- Leads propellant from a throttle valve into a rocket engine's lid, and holds the valve up.
- Below: a lid 10 mm thick with a 24 mm bore; its top face is the datum. The joint is permanent and gas-tight.
- Above: the valve's end face lies 37 mm over the datum, with a female 1/2 NPT thread 14 mm deep.
- Liquid: peroxide and methanol at up to 20.7 bar.
- The valve carries more fittings. Together they weigh about 4 kg, centred 150 mm above its end face, and may sway until the tank is joined.
- Two a year.

A taper thread must tighten until it seals, so no shoulder may stop it first. The 30 mm body therefore ends 33 mm above the lid, 4 mm short of the valve. A neck of 18.4 mm bridges that gap and gives the threading tool room to run out. The thread's roots are 18.6 mm across where they meet it, so the tool would score a neck of 18.9 mm over 0.1 mm deep. The neck is turned before the thread is cut. The 1/2 NPT thread above it is 13 mm long.

The neck and the thread's roots are the weakest places. With a 13 mm bore the 18.4 mm neck's wall is 2.7 mm, so pressure hardly loads it. The 4 kg above bend it with about 13 MPa for each g of sideways jolt.

A 23.7 mm spigot reaches through the whole lid and centres the boss for welding. All of it is turned from 316 bar in two set-ups; 316 suits peroxide and welds to a lid of the same steel.

The model, in FreeCAD:

```python
"""Inlet boss. Its thread is 1/2 NPT, for the throttle valve."""

import FreeCAD as App
import Part
from FreeCAD import Vector

LID_T = 6
LID_Z = 623
LID_BORE = 24
LID_CROWN = 4
LID_TOP = LID_Z + LID_T
NPT_HALF = (21.3, 1.814)
THROTTLE_Z = 705
THROTTLE = dict(end=39)
BOSS_D, BOSS_BORE, BOSS_THREAD_L, BOSS_RELIEF = 30, 13, 13, 4
BOSS_L = THROTTLE_Z - THROTTLE["end"] - BOSS_RELIEF - LID_TOP  # a taper thread seals before any shoulder seats


def half_section(points):
    """Corners (r, z)."""
    corners = [Vector(r, 0, z) for r, z in points]
    return Part.Face(Part.makePolygon(corners + corners[:1]))


SEAT = 0.15  # a side, between welded spigots and their bores
BOSS_TOP, BOSS_FOOT, BOSS_THREAD_R = BOSS_L + BOSS_RELIEF + BOSS_THREAD_L, -LID_T - LID_CROWN, NPT_HALF[0] / 2
BOSS_NECK_R = BOSS_THREAD_R - 1.45  # 0.1 inside the thread's roots, so that the tool runs out freely
BOSS_OUTSIDE = [(BOSS_THREAD_R - 1.4, BOSS_TOP), (BOSS_THREAD_R, BOSS_TOP - 1.4), (BOSS_THREAD_R, BOSS_L + BOSS_RELIEF), (BOSS_NECK_R, BOSS_L + BOSS_RELIEF), (BOSS_NECK_R, BOSS_L), (BOSS_D / 2 - 2, BOSS_L), (BOSS_D / 2, BOSS_L - 2)]
BOSS_SPIGOT = [(BOSS_D / 2, 0), (LID_BORE / 2 - SEAT, 0), (LID_BORE / 2 - SEAT, BOSS_FOOT + 0.5), (LID_BORE / 2 - SEAT - 0.5, BOSS_FOOT)]
points = [(BOSS_BORE / 2, BOSS_FOOT), (BOSS_BORE / 2, BOSS_TOP), *BOSS_OUTSIDE, *BOSS_SPIGOT]

result = half_section(points).revolve(Vector(0, 0, 0), Vector(0, 0, 1), 360)
Part.show(result)
```
